The left drive wheel of a round vacuum unit reaches up through the chassis into the space where the main board lies. Close that space off from the wheel's dirt, and fill the opening above it in the top cover.

Datum: floor under the unit's centre, x ahead, y left, z up. The chassis's top face is at z 60.5. The wheel's slot in it runs from x −30 to 30 and from y 107 to 128. The cover is 2 mm thick, from z 77 to 79. Its opening runs from x −50.3 to 29.3 and from y 102.2 out to an arc of 134.3 mm radius about the centre. The wheel is 72 mm across and 16 wide, centred at x 0, y 117.5, z 36 in its highest position.

The part carries no load but a hand's touch, and shouldn't need tools to fit. Eight a year.

Chassis and cover are 16.5 mm apart, and I use that to hold the cap: a skirt stands on the chassis, and a shoulder 1.5 mm wide lies under the cover's edge. Once the cover is screwed down, the cap can't leave, and it needs no screws.

Above the shoulder the cap rises through the opening with 0.3 mm of play and ends flush at z 79. Its top is 1.5 mm thick, so its underside is at z 77.5, 5.5 mm above the wheel's highest point. The skirt's walls are 1.5 mm too. At its foot the wheel is 53 mm long, and the nearest wall, in front, stays 2.6 mm away. That wall's outer face, at x 30.5, lies only 0.5 mm beyond the slot's front edge. The cap's play can take 0.3 mm of that, and the cover's play on its screws, 2.9 mm in 3.2 mm holes, another 0.15 mm. The 0.05 mm left is less than a sintered part's scatter, so as drawn a gap can open there and let dirt through. The front wall must get a lip at its foot, 1.5 mm high and reaching 2 mm forward to x 32.5: it lies flat on the chassis, and still laps the slot's edge by 2 mm when all play is taken up.

Sintered PA12 suits this thin, stepped shell, which is open below so that the powder falls out.

CAD program (FreeCAD, mm):

```python
"""Left well cap."""

import math

import FreeCAD as App
import Part
from FreeCAD import Vector

WALL = 2
COVER_TOP = 79
COVER_UNDER = COVER_TOP - WALL
WELL_X, WELL_Y, WELL_R = (-50, 29), 102.5, 134
CHASSIS_TOP = 60.5


def well_outline(grow, z):
    r = WELL_R + grow
    left, right = WELL_X[0] - grow, WELL_X[1] + grow
    front = WELL_Y - grow
    back_left = Vector(left, math.sqrt(r**2 - left**2), z)
    back_right = Vector(right, math.sqrt(r**2 - right**2), z)
    sides = Part.makePolygon([back_left, Vector(left, front, z), Vector(right, front, z), back_right])
    arc = Part.Arc(back_right, Vector(0, r, z), back_left).toShape()
    return Part.Face(Part.Wire(sides.Edges + [arc]))


cap = well_outline(1.5, CHASSIS_TOP).extrude(Vector(0, 0, COVER_UNDER - CHASSIS_TOP))
cap = cap.fuse(well_outline(0, COVER_UNDER).extrude(Vector(0, 0, WALL))).removeSplitter()
for inset, top in ((0, COVER_UNDER - 1.5), (1.5, COVER_TOP - 1.5)):
    cap = cap.cut(well_outline(-inset, CHASSIS_TOP).extrude(Vector(0, 0, top - CHASSIS_TOP)))

result = cap.removeSplitter()
Part.show(result)
```
